Job: pass one wrist motor's torque to a wheel inside the gear case behind a robot's elbow.

Distances are from the motor's flange face, along its shaft.
- The shaft is Ø24 with an 8 mm key. Its shoulder is at 10 and its end at 42.
- The wheel has 75 teeth of module 2 at 20°. It lies from 33 to 46, with its axis 110 mm away.
- Two more wheels with the same teeth turn about that axis, one from 17 to 30 and one from 49 to 62. On the way in, the pinion's teeth slide through those of the first.
- The case leaves a Ø80 room that is 48 deep. The motor is fitted with the pinion already on it.

The motor gives 8 N m continuously and 20 N m at peak, in both directions, at up to 4,200 rpm. There is grease, but no access to the pinion's end once it is in the case. The shaft has no thread in its end. Backlash shows up at the tool, so the pinion may not work loose. Plan for 200 a year.

The shaft offers no thread for a screw, so the pinion is shrunk on. Its bore is ground to 23.98 mm, 0.02 under the shaft, and a keyway backs up the grip.

A 110 mm centre distance with 75 teeth calls for 35 teeth. The tips reach Ø74, 3 mm clear of the room all round. The teeth are 13 mm wide, exactly opposite the wheel. At 20 N m each tooth takes 20 / 0.035 = 570 N, about 60 MPa at its root.

A Ø38 hub fills the stretch from 10 to 33, so the shaft's shoulder sets the teeth's position. At the keyway's corners it keeps about 3.2 mm of wall. The toothed end stands 4 mm beyond the shaft and 2 mm short of the room's floor.

The blank is turned from 42CrMo4, then hobbed and broached. Induction hardening covers the teeth only; bore and flanks are ground after it.

CAD program (build123d, mm):

```python
"""J5 pinion."""

import math
from build123d import *

TIGHT = 0.02
EDGE = 0.5
BACKLASH = 0.1  # of each spur gear, whose flanks are ground after hardening


def polar(r, angle, about=(0, 0)):
    return about[0] + r * math.cos(math.radians(angle)), about[1] + r * math.sin(math.radians(angle))


def oblong(a0, a1, b0, b1, r=0):
    return [(a0, b0, r), (a1, b0, r), (a1, b1, r), (a0, b1, r)]


MAIN = dict(flats=174, flange=20, corner=232, spigot=114.3, pcd=200, m=12, shaft=32, out=58, key=10, rotor=90)
MOTORS = {"J1": dict(MAIN, length=203, kw=4.5, nm=22, kg=23), "J2": dict(MAIN, length=253, kw=5.5, nm=30, kg=29), "J3": dict(MAIN, length=203, kw=4.5, nm=22, kg=23),
          "Wrist": dict(flats=130, flange=12, corner=166, spigot=110, pcd=145, m=8, shaft=24, out=42, key=8, rotor=62, length=130, kw=2.5, nm=8, kg=9.5)}
WRIST_MODULE = 2
WRIST_PINION = 35
WHEEL_W = 13
CASE_BACK = -180
WRIST_DRIVES = {"J4": (205, -131), "J5": (125, -147), "J6": (297, -163)}  # motor's angle about J4, x of its wheel's back
ORIGIN = ((0, 0),)


def spot(axis, at, h):
    """The point that lies at h along an axis; at is (y, z), (x, z) or (x, y)."""
    return Vector({"x": (h, *at), "y": (at[0], h, at[1]), "z": (*at, h)}[axis])


def level(axis, h):
    return {"x": Plane.YZ.offset(h), "y": Plane.XZ.offset(-h), "z": Plane.XY.offset(h)}[axis]


def outline(corners, inset=0):
    """A closed line through corners (a, b, radius), moved inward by inset."""
    points = [Vector(c[:2]) for c in corners]
    hand = math.copysign(1, sum(p.cross(q).Z for p, q in zip(points, points[1:] + points[:1])))
    turns = []
    for k, corner in enumerate(corners):
        u, v = (points[k] - points[k - 1]).normalized(), (points[(k + 1) % len(points)] - points[k]).normalized()
        angle = math.atan2(u.cross(v).Z, u.dot(v)) * hand
        inward = Vector(0, 0, hand).cross((u + v).normalized())
        tip = points[k] + inward * (inset / math.cos(angle / 2))
        r = max(corner[2] - math.copysign(1, angle) * inset, 0.5) if len(corner) > 2 and corner[2] else 0
        leg = r * abs(math.tan(angle / 2))
        turns.append((tip - u * leg, tip + inward * math.copysign(r / math.cos(angle / 2) - r, angle), tip + v * leg, r))
    edges = []
    for k, (a, m, b, r) in enumerate(turns):
        edges += [Edge.make_line(turns[k - 1][2], a)] + ([Edge.make_three_point_arc(a, m, b)] if r else [])
    return Wire(edges)


def prism(corners, h0, h1, axis="z", mode=Mode.ADD):
    extrude(level(axis, h0) * Face(outline(corners)), abs(h1 - h0), dir=spot(axis, (0, 0), h1 - h0).normalized(), mode=mode)


def turned(profile, axis="z", at=ORIGIN, mode=Mode.ADD):
    """A profile of (radius, h, corner radius) revolved at each place."""
    solid = Solid.revolve(Plane.XZ * Face(outline(profile)), 360, Axis.Z)
    across = {"x": (0, 0.28, 0.96), "y": (0.96, 0, 0.28), "z": (0.96, 0.28, 0)}[axis]
    add([Plane(spot(axis, p, 0), across, spot(axis, (0, 0), 1)) * solid for p in at], mode=mode)


def milled(corners, h0, h1, axis="z"):
    prism(corners, h0, h1, axis, Mode.SUBTRACT)


def stepped(start, outside, inside=(), edge=EDGE):
    """The profile of a turned piece from its steps (diameter, up to z), with every outer corner chamfered."""
    def side(steps):
        return [p for (d, z), z0 in zip(steps, [start] + [s[1] for s in steps]) for p in ((d / 2, z0), (d / 2, z))]

    end, inside = outside[-1][1], list(inside)
    points = [Vector(p) for p in side(outside) + side(inside if inside and inside[-1][1] == end else inside + [(0, end)])[::-1]]
    profile = []
    for k, p in enumerate(points):
        u, v = p - points[k - 1], points[(k + 1) % len(points)] - p
        if edge and p.X and u.cross(v).Z > 0 and min(u.length, v.length) > 2 * edge:
            profile += [p - u.normalized() * edge, p + v.normalized() * edge]
        else:
            profile.append(p)
    return [(p.X, p.Y) for p in profile]


def involute(base, radius):
    """The angle by which a flank of 20 degrees has fallen back at that radius, from where it crosses the pitch circle."""
    a, pitch = math.acos(min(base / radius, 1)), math.radians(20)
    return math.tan(a) - a - math.tan(pitch) + pitch


def spur_teeth(module, teeth, z0, z1):
    """Cuts involute gaps, 20 degrees; a tooth stands on +x."""
    r = module * teeth / 2
    base, root = r * math.cos(math.radians(20)), r - 1.25 * module

    def half_gap(radius):
        return math.degrees((math.pi * module / 2 + BACKLASH) / (2 * r) + involute(base, radius))

    low, tip = max(base, root), r + 1.15 * module
    left, right = ([Vector(*polar(q, s * half_gap(q)), z0) for q in (low, (low + tip) / 2, tip)] for s in (1, -1))
    floor = [Vector(*polar(root, s * half_gap(root)), z0) for s in (-1, 1)] if base > root else []
    bottom = [right[0], *floor, left[0]]
    rim = [Edge.make_three_point_arc(*left), Edge.make_line(left[2], right[2]), Edge.make_three_point_arc(*right[::-1]), *map(Edge.make_line, bottom, bottom[1:])]
    gap = Solid.extrude(Face(Wire(rim)), (0, 0, z1 - z0))
    add([Rot(0, 0, 360 * (k + 0.5) / teeth) * gap for k in range(teeth)], mode=Mode.SUBTRACT)


def keyway(d, w, z0, z1):
    milled(oblong(0, d / 2 + keyway_depth(w), -w / 2, w / 2), z0, z1)


def keyway_depth(w):
    return 2.8 if w == 6 else 3.3


axis = "J5"

m, z = MOTORS["Wrist"], WRIST_DRIVES[axis][1] - CASE_BACK
start, end = 10, max(m["out"], z + WHEEL_W)
steps = [(38, z), (WRIST_MODULE * (WRIST_PINION + 2), z + WHEEL_W), (38, end)]
with BuildPart() as p:
    turned(stepped(start, [s for s, z0 in zip(steps, (start, z, z + WHEEL_W)) if s[1] > z0], [(m["shaft"] - TIGHT, end)]))
    spur_teeth(WRIST_MODULE, WRIST_PINION, z, z + WHEEL_W)
    keyway(m["shaft"], m["key"], start, end)

result = p.part
```
